- Carries the left gearmotor and wheel of a small robot, and swings ±2.5°. 200 a year, near wet floors.
- Datum: floor, midway between the wheels; x left, y rearward, z up.
- Pivot: a steel boss, 25 diameter, welded in; axis along x at y −150, z 86; outer end x 164.
- Gearmotor: face at x 158, pilot 36 at y 0, z 63.5. Four M6 screws at y ±36.8, z 44.7 and 118.3 stand 7.5 out of the face. Its case reaches z 126.5.
- Spring: upright at x 130, y 65. Its seat has a 22.08 pilot, 5 long, and a flange that rests at z 139.
- Base plate: top at z 61, open between y ±52 beside the motor, and between y ±68 from x 150 outward, where the cheek passes. The pivot's support stands on it under the nose: its foot's top is at z 65, from y −182 to −118. Wheel's inner face: x 169.
- Worst loads, with the wheel fully up: wheel 224 N up at x 185, with 126 N thrust; spring 78 N down; gearmotor 2.5 kg.

One bend joins the two faces this arm needs: an upright cheek for motor and pivot, and a shelf for the spring. It is laser cut from 6 mm S235, bent, and powder coated after the boss is welded in.

Wheel, spring and motor all twist the nose that runs to the pivot, with about 9.3 N m. Where it meets the cheek it is 34 high: 9,300 / (0.296 × 34 × 6²) = 26 MPa of shear. The thrust adds 126 × 24 / 204 = 15 MPa of bending, and the pivot, which holds the nose down with about 121 N, another 121 × 102 / 1,156 = 11 MPa. The 6 mm also takes the motor's M6 threads directly, and leaves 5 mm to the wheel.

The shelf's underside is at z 133, 6.5 above the gearmotor. Its 22 mm hole grips the seat's pilot.

The nose's lower edge rises by 2.5° toward the motor, so that it lies level above the base when the wheel is fully down. The cheek's lower part is 96 long and dips through the base's opening.

CAD program (build123d, mm):

```python
"""Left swing arm."""

import math
from build123d import *

BASE_D = 500
WHEEL_D = 127
AXLE_Z = WHEEL_D / 2
GEAR_X = 158
GEAR_OFFSET = 18
GEAR_PCD = 104
GEAR_PILOT = 36
GEAR_BOLTS = [(GEAR_OFFSET + a * GEAR_PCD / math.sqrt(8), b * GEAR_PCD / math.sqrt(8)) for a in (1, -1) for b in (1, -1)]  # above and beside the axle
ARM_T, ARM_SHELF_Z, ARM_SHELF_X, ARM_Y, ARM_BOTTOM = 6, 133, 110, (-48, 48, 85), 35  # y: front, back of the cheek, back of the shelf
PIVOT_Y, PIVOT_Z, PIVOT_NOSE, SWING = -150, 86, 19, 2.5  # a wheel rises and drops 6.5; after 2 degrees of pitch its spring no longer helps the robot over
BOSS_D = 25
SPRING_X = 130
SPRING_Y = 65
SEAT_HOLE = 22


def polar(radius, angle, z=0):
    return (radius * math.cos(math.radians(angle)), radius * math.sin(math.radians(angle)), z)


def holes(*sets):
    """A sketch of discs, to be subtracted as round holes. Each set: a diameter and its places."""
    return Sketch() + [Pos(*spot) * Circle(d / 2, mode=Mode.PRIVATE) for d, spots in sets for spot in spots]


def folded(corners, t):
    """The section of a sheet t thick, bent at an inside radius of t, round its middle line."""
    with BuildSketch(mode=Mode.PRIVATE) as section:
        with BuildLine():
            middle = FilletPolyline(*corners, radius=1.5 * t)
        trace(middle, line_width=t)
    return section.sketch.clean()


NOSE_FOOT = tuple(Vector(PIVOT_Y, PIVOT_Z) + Vector(polar(PIVOT_NOSE, SWING - 90)))[:2]  # from here the nose's lower edge rises, to clear the base as the wheel drops
ARM_CHEEK = [(ARM_Y[0], ARM_SHELF_Z + ARM_T), (ARM_Y[0], PIVOT_Z + PIVOT_NOSE), (PIVOT_Y, PIVOT_Z + PIVOT_NOSE), NOSE_FOOT, (ARM_Y[0], NOSE_FOOT[1] + (ARM_Y[0] - NOSE_FOOT[0]) * math.tan(math.radians(SWING))),
             (ARM_Y[0], ARM_BOTTOM), (ARM_Y[1], ARM_BOTTOM), (ARM_Y[1], PIVOT_Z - PIVOT_NOSE), (ARM_Y[2], PIVOT_Z + PIVOT_NOSE), (ARM_Y[2], ARM_SHELF_Z + ARM_T)]
ARM_LINE = [(GEAR_X + ARM_T / 2, ARM_BOTTOM), (GEAR_X + ARM_T / 2, ARM_SHELF_Z + ARM_T / 2), (ARM_SHELF_X, ARM_SHELF_Z + ARM_T / 2)]
ARM_TAPS = [(y, AXLE_Z + up) for up, y in GEAR_BOLTS]


def swing_arm_cheek():
    """y and z of the upright part."""
    with BuildSketch(mode=Mode.PRIVATE) as cheek:
        Polygon(*ARM_CHEEK, align=None)
        with Locations((PIVOT_Y, PIVOT_Z)):
            Circle(PIVOT_NOSE)
        fillet([v for v in cheek.vertices() if v.Y < ARM_SHELF_Z and v.X > NOSE_FOOT[0] + 1], 6)
        add(holes((BOSS_D + 0.3, [(PIVOT_Y, PIVOT_Z)]), (GEAR_PILOT + 0.3, [(0, AXLE_Z)])), mode=Mode.SUBTRACT)
    return cheek.sketch


with BuildPart() as arm:
    with BuildSketch(Plane.XZ):
        add(folded(ARM_LINE, ARM_T))
    extrude(amount=2 * BASE_D, both=True)
    with BuildSketch(Plane.YZ):
        add(swing_arm_cheek())
        add(holes((6, ARM_TAPS)), mode=Mode.SUBTRACT)
    extrude(amount=BASE_D, mode=Mode.INTERSECT)
    with BuildSketch(Plane.XY.offset(ARM_SHELF_Z)):
        with Locations((SPRING_X, SPRING_Y)):
            Circle(SEAT_HOLE / 2)
    extrude(amount=ARM_T, mode=Mode.SUBTRACT)

result = arm.part
```
